Two fitters lower a 16 kg frame onto a robot's drive unit, and four bolt holes must line up when it lands. A pair of these pins guides it.

Measure from the deck's top face. The deck is 5 mm aluminium with a 10 mm reamed hole for each pin; nothing may stand out below it. The frame's floor is 3 mm steel and has a 14.4 mm hole for one pin and a slot of the same width for the other. There are 50 mm free above the deck.

The frame may arrive 3 mm off centre and lean its whole weight sideways on one pin. After that the bolts hold it. The pin stays in the deck for good, and frames are changed now and then. Quantity: 100 a year.

The pin has to catch a hole that arrives 3 mm off. Its cone narrows from 14 to 8 mm over the last 5 mm, so its tip still enters a 14.4 mm hole that is 3.2 mm out. Below the cone 11 mm of full diameter guide the frame down with 0.2 mm of play each way.

The shank is 10.04 mm across, a press fit of 0.04 mm in the reamed hole. It is 4.7 mm long, so it ends inside the 5 mm deck, and a 0.5 mm chamfer starts it straight. The shoulder lands on the deck and sets the height. The frame's 160 N may lean on the tip, 16 mm up. That tilts the pin, and only the 4.2 mm of shank above the chamfer bear on the hole. They press its edge with about 102 MPa, just over half the aluminium's yield of some 190 MPa, so it holds even without the shoulder's help.

All of it is round, so it is turned from bar. Stainless 303 cuts freely and needs no plating, which would alter the press fit.

CAD program (CadQuery, mm):

```python
"""Locating pin. Pressed into the deck from above, up to its shoulder; its cone finds the upper unit's floor."""

import cadquery as cq

DOWEL_D = 14
DOWEL_L = 16
DOWEL_CONE = (3, 5)
DOWEL_SHANK_D, DOWEL_SHANK_L, DOWEL_PRESS = 10, 4.7, 0.04


def turned(*outline):
    """A body of revolution about z, from (radius, z) corners."""
    return cq.Workplane("XZ").polyline(outline).close().revolve(360, (0, 0), (0, 1))


r, shank, foot = DOWEL_D / 2, (DOWEL_SHANK_D + DOWEL_PRESS) / 2, -DOWEL_SHANK_L
pin = turned(
    (0, foot),
    (shank - 0.5, foot),
    (shank, foot + 0.5),
    (shank, 0),
    (r, 0),
    (r, DOWEL_L - DOWEL_CONE[1]),
    (r - DOWEL_CONE[0], DOWEL_L),
    (0, DOWEL_L),
)

result = pin
```
